- Last gear of a robot vacuum's brush drive. It turns the short steel shaft that carries the brush.
- Datum: shaft axis; z = 0 on the face of the lower of two ball bearings. The upper one begins at z = 4.6.
- Bearings: inner rings 5.6 mm outside, outer rings 6.4 mm inside. Their seats are 12.2 mm across and end level with them, within 0.1 mm.
- Shaft: 3.98 mm, with one flat, 3.5 mm over it.
- Driving gear: acetal, 21 teeth, module 0.8, profile shift +0.3, 21.2 mm away, z = 0.2 to 4.6.
- 1,200 rpm; 0.05 N m running, 0.15 N m for a moment in a jam.
- Make 400,000 a year.

With 21.2 mm between the axes, this gear has 2 × 21.2 / 0.8 - 21 = 32 teeth, shifted by -0.3 to suit its mate. I mould it in PA6, since unlike plastics wear each other less than acetal on acetal.

The gear also spaces the bearings. Its hub is 4.5 mm long, which leaves 0.1 mm of play, and 6.2 mm across, so it touches only the inner rings. The toothed part is 3.6 mm wide and stays at least 0.4 mm clear of both seats.

The bore is D-shaped and 0.03 mm tight. At running torque the edge of the flat sees about 50 × 3 / (4.5 × 1.3²) = 20 MPa. A jam triples that, close to what PA6 bears, so the motor's current limit protects this joint.

A recess on one side leaves a 2 mm web and a rim of similar thickness, for even cooling. The gate has its own small pad near the rim, outside the bearing seat.

The model, in FreeCAD:

```python
"""Stub gear."""

import math
import FreeCAD as App
import Part
from FreeCAD import Vector

DRAFT = 0.6
COARSE = 0.8
SHIFT = 0.3
BACKLASH = 0.06
STUB_GEAR_Z = 32
STUB_GATE_R = 10.6


def polar(r, angle):
    return Vector(r * math.cos(math.radians(angle)), r * math.sin(math.radians(angle)), 0)


def d_hole(d, flat, z0, z1):
    """A round with a flat toward +y; flat is the size over it."""
    bore = Part.makeCylinder(d / 2, z1 - z0, Vector(0, 0, z0))
    return bore.common(Part.makeBox(2 * d, flat + d / 2, z1 - z0, Vector(-d, -d, z0)))


def gear(teeth, module, shift):
    """Involute teeth of 20 degrees, with a tooth toward +x."""
    pressure, pitch = math.radians(20), module * teeth / 2
    base, tip, root = pitch * math.cos(pressure), pitch + module * (1 + shift), pitch - module * (1.25 - shift)

    def involute(a):
        return math.tan(a) - a

    def half(r):
        return math.degrees((math.pi / 2 + 2 * shift * math.tan(pressure) - BACKLASH / module) / teeth
                            + involute(pressure) - involute(math.acos(min(base / r, 1))))

    low, step, edges = max(base, root), 360 / teeth, []
    for k in range(teeth):
        a = k * step
        flanks = [[polar(r, a + s * half(r)) for r in (low, 0.6 * low + 0.4 * tip, tip)] for s in (-1, 1)]
        feet = [polar(root, a + s * half(low)) for s in (-1, 1)]
        if base > root:
            edges.append(Part.makeLine(feet[0], flanks[0][0]))
        edges.append(Part.Arc(*flanks[0]).toShape())
        edges.append(Part.makeLine(flanks[0][2], flanks[1][2]))
        edges.append(Part.Arc(*flanks[1][::-1]).toShape())
        if base > root:
            edges.append(Part.makeLine(flanks[1][0], feet[1]))
        edges.append(Part.makeLine(feet[1], polar(root, a + step - half(low))))
    return Part.Face(Part.Wire(edges))


wheel = gear(STUB_GEAR_Z, COARSE, -SHIFT).extrude(Vector(0, 0, 3.6))
wheel.translate(Vector(0, 0, 0.6))

groove = Part.makeCylinder(9.6, 1.6, Vector(0, 0, 2.6)).cut(Part.makeCylinder(4, 1.6, Vector(0, 0, 2.6)))
wheel = wheel.cut(groove)

hub = Part.makeCylinder(3.1, 4.5, Vector(0, 0, 0.1))  # bears on the inner rings
gate = Part.makeCone(0.9, 0.9 - 0.4 * math.tan(math.radians(DRAFT)), 0.4, Vector(STUB_GATE_R, 0, 4.2))  # takes the gate, clear of the bearings
wheel = wheel.fuse(hub).fuse(gate).removeSplitter()

wheel = wheel.cut(d_hole(3.95, 3.47, 0, 4.6))

result = wheel
Part.show(result)
```
